Please design the floor of a ceiling-hung picking robot's housing. It ties the three drive pods together and carries the tool drive. Datum: the robot's axis, with everything off-centre repeated every 120°.

- Upright plates, x = 42 to 48 mm, stand on the floor from y = -38 to -140. Further out they drop past it. Each holds a gearbox ring, 130 mm across, centred at y = -230 and 75 mm below the floor's underside; it brings up to 512 N m.
- Each pod spans x = 48 to 167. At floor level its front wall's inner face is at y = -317. Its 3 mm back wall ends under the floor at y = -140 to -143.
- Outer walls: inner faces at x = 167, and y = -207 beside each upright.
- Tool gearbox ring: 86 mm, on the axis. Hose tube: one only, 19 mm spigot at (-92, -90).

Two motor leads, 11 and 8 mm, go down each pod. The housing is hosed daily. We build 150 a year.

The floor has to hold three gearbox plates steady as well as close the housing. I cut it in one piece from 6 mm stainless 304 by laser and weld it in.

If it stopped at the pods, each upright would have no backing from the floor beyond y = -207, just where its gearbox pulls. So a tongue about 40 mm wide runs on through each pod, along the upright, to 0.25 mm short of the front wall. It backs the plate 10 mm above the gearbox ring. Its foot widens to about 90 mm, for a longer weld on the front wall. Beside its narrow part 79 mm of the pod stays open for the motor's leads. The tongue's two inner corners are rounded to 20 mm.

A 6.5 mm slot lets each 6 mm upright slide in from outside. The round holes are 86.5 and 19.5 mm, half a millimetre over their rings, which is enough to drop them in and weld.

CAD program (CadQuery, mm):

```python
"""Floor, drawn with its underside at z = 0; SHOULDER_Z and COVER_Z count from the housing's top face, 190 mm above that.

A tongue runs through each pod and backs the upright (the web) above its gearbox; it is welded from above along the upright and along the pod's front wall (the wrap's front).
"""

import math
import cadquery as cq

SECTORS = (0, 120, 240)
SHOULDER_R = 230
PLATE_T, WALL_T, BEND_R = 6, 3, 4
SIDE_X, CORNER_Y, DEPTH = 170, -210, 190
POD_X = 42
POD_INNER = -140
TAB_PLAY = 0.25
TONGUE_W, TONGUE_R, TONGUE_FOOT, TONGUE_ANKLE, TONGUE_TOE = 40, 20, 90, 20, 6  # the floor's rib through each pod, and its foot on the wrap
FEED_AT = (-92, -90)
FEED_SPIGOT = 19
WELD_PLAY = 0.5  # of a turned piece in its laser-cut hole
COVER_W = 152
COVER_H = 178
COVER_Z, COVER_TILT = -249, 12  # tilted so that water runs off
TOOL_RING_D = 86


def polar(r, angle):
    return r * math.cos(math.radians(angle)), r * math.sin(math.radians(angle))


def turned(point, angle):
    c, s = polar(1, angle)
    return (c * point[0] - s * point[1], s * point[0] + c * point[1], *point[2:])


def all_round(points):
    return [turned(p, a) for a in SECTORS for p in points]


def on_cover(u, v):
    """A point of the tilted cover section, as (y, z) of the housing."""
    y, z = turned((u, v), COVER_TILT)
    return y - SHOULDER_R, z + COVER_Z


def corner(inset=0):
    """Where a side wall turns into the short face before the next pod."""
    x = SIDE_X - inset
    return x, 2 * (-CORNER_Y - inset) - math.sqrt(3) * x


TILT_SLOPE = math.tan(math.radians(COVER_TILT))
POD_HEEL = on_cover(-COVER_W / 2, -COVER_H / 2)
TONGUE_TIP = POD_HEEL[0] + (DEPTH + POD_HEEL[1]) * TILT_SLOPE + WALL_T * math.hypot(1, TILT_SLOPE) + TAB_PLAY  # just inside the wrap's front

inner, web, root = SIDE_X - WALL_T, POD_X + PLATE_T, POD_INNER - WALL_T
slot, edge, toe = web + WELD_PLAY, web + TONGUE_W, web + TONGUE_FOOT
tongue = [(slot, POD_INNER), (slot, TONGUE_TIP), (toe, TONGUE_TIP), (toe, TONGUE_TIP + TONGUE_TOE),
          (edge, TONGUE_TIP + TONGUE_ANKLE, TONGUE_R), (edge, root - (inner - edge), TONGUE_R), (inner, root)]
# a corner (x, y, r) is rounded to r
corners = all_round([(POD_X, CORNER_Y + WALL_T), (POD_X, POD_INNER), *tongue, (*corner(WALL_T), BEND_R)])

floor = (
    cq.Workplane("XY")
    .polyline([c[:2] for c in corners]).close()
    .pushPoints([(0, 0)]).circle((TOOL_RING_D + WELD_PLAY) / 2)
    .pushPoints([FEED_AT]).circle((FEED_SPIGOT + WELD_PLAY) / 2)
    .extrude(PLATE_T)
)
for x, y, *radius in corners:
    if radius:
        floor = floor.edges(cq.selectors.NearestToPointSelector((x, y, PLATE_T / 2))).fillet(radius[0])

result = floor
```
